This frame closes the outboard side of a toy tank's left track and should look like sprung running gear. From its back face, 0.5 mm outside the belt, and in mm behind the front drum/above the floor, it holds 8.4 mm bushes with 9.2 mm square flanges at 0/47 and 175.5/57.5, each behind a 28.5 mm disc, and 2 mm axles at 23.5/19, 55.8/19, 88.1/19, 120.4/19 and 149/37. Each axle carries a roller that ends 0.8 mm inboard, its hub 3.2 mm, and a 28.1 mm wheel that starts 3.1 mm outboard, its 5 mm hub 0.6 mm. With ST2.2 x 6.5 tapping screws driven from inboard, it joins pillars with 4.5 mm sockets, 5.5 mm inboard, at 15.6/34.6, 39.7/22, 104.3/22, 134.7/28, 36/51.2, 92.5/56 and 144.5/58.8, and a bracket 20.7 mm inboard at 177/87. A screwdriver must pass at 29.5/36, 55.8/40, 120.4/42 and 151/54. In a tip-over it catches 50 N, forward or inward, at 198/101. Any axle may push it outward with 70 N. It works in wet sand; 100,000 a year.

I mould it in ABS in a plain two-plate tool, so every detail must draw straight off the front or the back. The base is a 1.6 mm plate with a rim 2.8 mm high. Two large windows let the screwdriver through to all four screws.

At the back, seven 4.4 mm bosses drop into the pillars' sockets, which take the side loads; the screws take the axles' outward push. The bushes sit in round bores with square recesses, so they can't turn.

The catch at the tail is a group of exhaust pipes, hollow behind to keep their walls even. An inward blow of 50 N acts 25 mm from the bracket's centre, a moment of 1.25 N m. So a post runs from the pipes across the belt to the bracket.

Rings of 32 mm shield the end discs. Struts, coils and five small upper wheels are relief on the face; they add the sprung look without a moving piece.

The part in CadQuery (millimetres):

```python
"""Left outer frame."""

import math
import cadquery as cq

THIN = 1.6
DRAFT = 1
FINE_DRAFT = 0.6  # in the screws' pilot holes, inside the rings and on the long post
PILOT = 1.75
BOSS_D = 4.4
FRONT, REAR = (0, 47), (175.5, 57.5)
ROAD_Z = 19
ROAD = [*((23.5 + 32.3 * k, ROAD_Z) for k in range(4)), (149, 37)]
UPPER = [(36, 56.2), (63.5, 58.6), (92.5, 61), (119.5, 62.4), (144.5, 63.8)]
ARM_POST = (177, 87)
TIES = [(15.6, 34.6), (39.7, 22), (104.3, 22), (134.7, 28), *((y, z - 5) for y, z in UPPER[::2])]  # screws between the frames, 5 clear of the belt's lugs
RING_R = 16
BELT_X = 54
AXLE_D = 2
LEAD_IN = 0.7  # at the mouths of the axles' bearings, which this frame brings over the axles
PRESS = 0.05
RUN = 0.2
END_PLAY = 0.25
ROLLER_HUB = 6.3
DRUM_BUSH_D = 8.4
DRUM_BUSH_SQUARE = 9.2
DRUM_BUSH_FLANGE = 0.8
ROAD_WHEEL_X, END_DISC_X = 64.1, 66.3
RIM_BLEND = 0.6
INNER_X, INNER_DEPTH, OUTER_X, RIM = 38, 6.3, 63.5, 1.3
OUTER_OUTLINE = [(0, 33), (14, 19), (21, 14.5), (123, 14.5), (152, 31), (178, 46), (188.5, 60), (186, 86), (183, 94.5), (171, 91.5), (150, 71.3), (96, 68.3), (90, 65.3), (30, 63.3), (0, 62)]
WINDOWS = [[(24, 29), (45, 29), (65, 31.5), (65, 43), (51, 55.5), (28, 55), (22, 54.5), (20, 52), (19, 37)],
           [(103, 29.5), (125, 29.5), (146, 45), (158, 53), (157, 60.5), (102, 58.5), (91, 50.5), (87.5, 45), (87.5, 37), (89, 35.5), (98, 35.5)]]
TOP_RAILS = [[(6, 60.6), (32, 61.8), (32, 63.7), (6, 62.6)], [(40, 61.8), (88, 63.6), (88, 65.5), (40, 63.9)], [(95, 66.6), (150, 69.6), (150, 71.7), (95, 68.6)]]
RIB_H, RAIL_H, RING_H, RING_WALL = 2.8, 4, 7.5, 1.35
UPPER_D, UPPER_H, SPOKE_H, SPOKES, UPPER_CAP_D = 17, 6.9, 5.9, 5, 3.6
SPOKE_GAP = [(4.1, -0.8, 1.1), (5.6, -1.65, 1.3), (5.6, 1.65, 1.3), (4.1, 0.8, 1.1)]
POST_D, SOCKET, BRACE_T = 5, 1.5, 1.2
PILLAR_D, TIE_BOSS_H, TIE_ROOT_H = 7.4, 5.5, 1.8  # a tie: a hollow pillar of the inner frame, and a boss of the outer one in its socket
NOSE_RIB, NOSE_RIB_H = (18, 55), 3.6  # the end of a rib that rises from the first tie behind the front shroud
RODS = [([(39.5, 39), (48.3, 56.6)], 2.9, 2.9), ([(43.3, 46.6), (46.3, 52.6)], 4.1, 3.4), ([(103.3, 42), (108.6, 59.3)], 3.3, 2.9), ([(104.8, 47), (106.9, 53.8)], 4.5, 3.4),
        ([(109, 59.6), (109.3, 68)], 1.4, 3.1), ([(3.5, 33.5), (15, 22)], 1.4, 2.7), ([(13, 37.5), (17.3, 29)], 1.4, 2.7)]
LINKS = [((18, 37.3), (25.7, 44.3), 3.2, 2, 2.5), ((27, 45.3), (46, 34.3), 5, 4, 3), ((94, 35.4), (101.8, 39.8), 3.2, 2, 2.5), ((103, 41), (111, 31.5), 5, 4, 3)]
PIVOTS = [(27, 45.3), (103, 41)]
KNUCKLE = [(35.2, 37.2), (40.6, 34.1), (43.6, 39.2), (38.2, 42.3)]
SPRINGS = [((76.5, 32.6), (76.5, 46), 3.6, 7), ((80.6, 32.6), (80.6, 46), 3.6, 7), ((72.8, 46), (67.2, 51.5), 3.4, 3), ((81.8, 47.3), (87.8, 54.2), 4.2, 4)]
SPRING_SEAT = 2
STACK_BACK, STACK_SLANT = 1.5, -12  # their backs stand out from the frame's by this much
STACKS = [([(150.5, 71.6), (171.5, 92.2), (198, 100.7)], 5.5, 7.2, 8), ([(156.5, 71.8), (174.3, 87.7), (193.5, 93.9)], 4.8, 6.5, 4.5),
          ([(164, 78.1), (189, 85)], 5, 6.8, 5.5), ([(160, 73), (183.5, 78.3)], 4.4, 6.1, 4.5)]


def grown(outline, by):
    """An anticlockwise outline of corners or wheels, moved outward."""
    if len(outline[0]) == 3:
        return [(x, y, r + by) for x, y, r in outline]
    out = []
    for a, b, c in zip(outline[-1:] + outline, outline, outline[1:] + outline[:1]):
        p, q = (cq.Vector(n[1] - m[1], m[0] - n[0]).normalized() for m, n in ((a, b), (b, c)))
        out.append((cq.Vector(*b) + (p + q) * (by / (1 + p.dot(q)))).toTuple()[:2])
    return out


def wraps(wheels):
    """For a band round these wheels: the angles at which it meets and leaves each."""
    leave = [math.atan2(b[1] - a[1], b[0] - a[0]) - math.acos((a[2] - b[2]) / math.dist(a[:2], b[:2])) for a, b in zip(wheels, wheels[1:] + wheels[:1])]
    return [(m, m + math.copysign((n - m) * math.copysign(1, w[2]) % math.tau, w[2])) for w, m, n in zip(wheels, leave[-1:] + leave, leave)]


def loop(wheels, z=0):
    arcs = [[(x + r * math.cos(t), y + r * math.sin(t), z) for t in (m, (m + n) / 2, n)] for (x, y, r), (m, n) in zip(wheels, wraps(wheels))]
    return cq.Wire.assembleEdges([e for a, b in zip(arcs, arcs[1:] + arcs[:1]) for e in (cq.Edge.makeThreePointArc(*a), cq.Edge.makeLine(a[2], b[0]))])


def lofted(low, high):
    """A loft with flat faces through sections of as many corners each."""
    panels = [low, high, *zip(low, low[1:] + low[:1], high[1:] + high[:1], high)]
    faces = [cq.Face.makeFromWires(cq.Wire.makePolygon(list(panel), close=True)) for panel in panels]
    return cq.Solid.makeSolid(cq.Shell.makeShell(faces))


def prism(outline, z0, z1, draft=DRAFT):
    """A drafted extrusion: true at z0, narrowing toward z1."""
    ends = (outline, z0), (grown(outline, -abs(z1 - z0) * math.tan(math.radians(draft))), z1)
    if len(outline[0]) == 3:
        return cq.Solid.makeLoft([loop(*end) for end in ends], True)
    return lofted(*([(*p, z) for p in corners] for corners, z in ends))


def peg(at, d, z0, z1, draft=DRAFT):
    """A drafted boss or a core pin: d at z0, narrowing toward z1."""
    start, way, length = cq.Vector(*at, z0), cq.Vector(0, 0, z1 - z0), abs(z1 - z0)
    if not draft:
        return cq.Solid.makeCylinder(d / 2, length, start, way)
    return cq.Solid.makeCone(d / 2, d / 2 - length * math.tan(math.radians(draft)), length, start, way)


def hole(at, d, z0, z1):
    return peg(at, d, z0, z1, 0)


def pilot(at, mouth, floor):
    """The hole for a tapping screw: PILOT across where the thread bites."""
    return peg(at, PILOT + 0.06, mouth, floor, FINE_DRAFT)


def lead_in(at, d, mouth, way, by=LEAD_IN):
    """The cone that widens the mouth of a bore, which runs on from there along way."""
    return peg(at, d + 2 * by, mouth, mouth + way * (by + 0.1), 45)


def turned(way, angle):
    """A level direction, turned about z."""
    c, s = math.cos(math.radians(angle)), math.sin(math.radians(angle))
    return cq.Vector(way.x * c - way.y * s, way.x * s + way.y * c, 0)


def half_space(at, way):
    """All that lies beyond a point, along way."""
    return cq.Workplane(cq.Plane(at, normal=way)).rect(200, 200).extrude(200)


def pipe(path, width, height, base=0, slant=0):
    """A round-backed bar on the plane z = base, mitred at its bends, with drafted sides and ends; slant turns its last face."""
    points, r = [cq.Vector(*p, base) for p in path], width / 2
    ways = [(b - a).normalized() for a, b in zip(points, points[1:])]
    lean, side, parts = cq.Vector(0, 0, 0.05), max(height - base - r, 0.3), []
    foot = r + 0.03 * side
    for k, way in enumerate(ways):
        bar = (
            cq.Workplane(cq.Plane(points[k] - way * width, xDir=turned(way, 90), normal=way))
            .moveTo(-foot, 0)
            .lineTo(foot, 0)
            .lineTo(r, side)
            .threePointArc((0, min(height - base, side + 0.98 * r)), (-r, side))
            .close()
            .extrude((points[k + 1] - points[k]).Length + 2 * width)
        )
        first = way + ways[k - 1] if k else way - lean
        last = way + ways[k + 1] if k + 1 < len(ways) else turned(way, slant) + lean
        parts.append(bar.intersect(half_space(points[k], first)).cut(half_space(points[k + 1], last)).val())
    return parts[0].fuse(*parts[1:]) if parts[1:] else parts[0]


def towards(a, b, by):
    return (cq.Vector(*a) + (cq.Vector(*b) - cq.Vector(*a)).normalized() * by).toTuple()[:2]


def drum_bush_flange(play=0):
    size = DRUM_BUSH_SQUARE + play
    return cq.Workplane("XY").rect(size, size).extrude(DRUM_BUSH_FLANGE).edges("|Z").fillet(2).val()


def brace(a, b, beyond=0, width=BRACE_T, aside=0):
    """The outline of a rib through two points, running on beyond each."""
    a, b = cq.Vector(*towards(a, b, -beyond)), cq.Vector(*towards(b, a, -beyond))
    side = turned((b - a).normalized(), 90)
    return [(p + side * (aside + s * width / 2)).toTuple()[:2] for p, s in ((a, -1), (b, -1), (b, 1), (a, 1))]


def coil(start, end, width, turns):
    pitch = (math.dist(start, end) - 2 * SPRING_SEAT) / turns
    spans = [(0.1, SPRING_SEAT - 0.2), *((SPRING_SEAT + pitch * (k + 0.2), SPRING_SEAT + pitch * (k + 0.8)) for k in range(turns))]
    spans += [(SPRING_SEAT + pitch * turns + 0.2, 2 * SPRING_SEAT + pitch * turns - 0.1)]
    return [pipe([start, end], width - 0.8, 3.5, 0.5), *(pipe([towards(start, end, by) for by in span], width, 3.9, 0.5) for span in spans)]


def link(start, end, width, ribs, height):
    pitch = width / ribs
    lands = [prism(brace(start, end, -0.2, 0.7 * pitch, pitch * (k - (ribs - 1) / 2)), height - 0.8, height, 10) for k in range(ribs)]
    return [prism(brace(start, end, 0, width), 0, height - 0.7), *lands]


def shroud(at):
    return cq.Workplane(obj=peg(at, 2 * RING_R, 0, RING_H)).faces(">Z").edges().fillet(RIM_BLEND).val()


def upper_wheel_face():
    """Flared spokes and a domed cap, which stand inside the wheel's rim."""
    cap = cq.Workplane(obj=peg((0, 0), UPPER_CAP_D, SPOKE_H - 1, UPPER_H + 1, 3)).faces(">Z").edges().fillet(1.2).val()
    wheel = cap.fuse(peg((0, 0), UPPER_D - 1.3, 1, SPOKE_H, 0), peg((0, 0), UPPER_CAP_D + 2, SPOKE_H, SPOKE_H + 0.6, 10)).clean()
    gap = cq.Workplane(obj=prism(SPOKE_GAP, SPOKE_H, THIN))
    gaps = [gap.rotate((0, 0, 0), (0, 0, 1), 270 + 360 / SPOKES * k).val() for k in range(SPOKES)]
    return wheel.cut(*gaps).clean()


bearing, post = BELT_X + ROLLER_HUB + END_PLAY - OUTER_X, INNER_X + INNER_DEPTH - SOCKET - OUTER_X
hub_seat = ROAD_WHEEL_X - END_PLAY - OUTER_X

# ribbed plate with two windows
frame = prism(OUTER_OUTLINE, 0, RIB_H)
frame = frame.cut(prism(grown(OUTER_OUTLINE, -RIM), THIN, RIB_H, -DRAFT)).clean()
frame = frame.fuse(*(prism(grown(window, RIM), 1, RIB_H) for window in WINDOWS), *(prism(rail, 0, RAIL_H) for rail in TOP_RAILS)).clean()
frame = frame.cut(*(prism(window, 0, RAIL_H, -DRAFT) for window in WINDOWS)).clean()

# dummy struts, dampers and springs
frame = frame.fuse(*(pipe(*rod) for rod in RODS), *(peg(at, 5.4, 0, 3.5, 4) for at in PIVOTS), prism(KNUCKLE, 0, 3.5, 4)).clean()
frame = frame.fuse(*(part for strut in LINKS for part in link(*strut))).clean()
frame = frame.fuse(*(part for spring in SPRINGS for part in coil(*spring))).clean()

# exhaust stacks, hollow at the back
for path, width, height, collar in STACKS:
    end = [towards(path[-1], path[-2], by) for by in (collar, 1.2)]
    frame = frame.fuse(pipe(path, width, height, STACK_BACK, STACK_SLANT), pipe(end, width + 0.8, height + 0.4, STACK_BACK, STACK_SLANT)).clean()
for path, width, height, _ in STACKS:
    hollow = pipe([towards(path[0], path[1], 2.5), *path[1:-1], towards(path[-1], path[-2], 1.5)], width - 2.6, height - 1.5, -0.5, STACK_SLANT)
    frame = frame.cut(hollow.cut(peg(ARM_POST, BOSS_D + 0.6, -1, 9, -DRAFT))).clean()

# shrouds of the end discs, and the dummy upper wheels, whose hubs are cored from the back
frame = frame.fuse(*(shroud(at) for at in (FRONT, REAR))).clean()
frame = frame.fuse(*(peg(at, UPPER_D, 0, UPPER_H) for at in UPPER)).clean()
frame = frame.cut(*(peg(at, 2 * (RING_R - RING_WALL - 0.15), THIN, 9, -FINE_DRAFT) for at in (FRONT, REAR)), *(peg(at, UPPER_D - 2.6, THIN, 9, -DRAFT) for at in UPPER)).clean()
frame = frame.fuse(*(peg(at, DRUM_BUSH_D + 3.4, 1, END_DISC_X - END_PLAY - OUTER_X) for at in (FRONT, REAR))).clean()
wheel_face = upper_wheel_face()
frame = frame.fuse(*(wheel_face.translate(cq.Vector(*at, 0)) for at in UPPER)).clean()
frame = frame.cut(*(peg(at, UPPER_CAP_D - 0.4, 0, SPOKE_H - 0.8) for at in UPPER)).clean()

# at the back: bearings of the axles, bosses of the ties, sockets for the drums' bushes, and the arm's post
frame = frame.fuse(*(peg(at, POST_D + 3.4, 0.5, hub_seat - 1.5) for at in ROAD), *(peg(at, POST_D + 0.2, 0, bearing) for at in ROAD)).clean()
frame = frame.fuse(peg(ARM_POST, BOSS_D, post, 1.2, -FINE_DRAFT), *(peg(at, BOSS_D, -TIE_BOSS_H, 0, -DRAFT) for at in TIES)).clean()
frame = frame.fuse(*(peg(at, PILLAR_D + 0.2, 0, -TIE_ROOT_H, 35) for at in TIES[:4]), prism(brace(TIES[0], NOSE_RIB), 0, -NOSE_RIB_H)).clean()
frame = frame.cut(*(peg(at, POST_D + 0.4, hub_seat, RIB_H, -DRAFT) for at in ROAD), *(hole(at, AXLE_D + RUN, -9, 9) for at in ROAD)).clean()
frame = frame.cut(*(lead_in(at, AXLE_D + RUN, bearing, 1) for at in ROAD), *(hole(at, DRUM_BUSH_D - PRESS, 0, 9) for at in (FRONT, REAR))).clean()
frame = frame.cut(*(drum_bush_flange(RUN).translate(cq.Vector(*at, 0)) for at in (FRONT, REAR))).clean()
frame = frame.cut(pilot(ARM_POST, post, post + 12), *(pilot(at, -TIE_BOSS_H, 0) for at in TIES)).clean()

result = cq.Workplane(obj=frame)
```
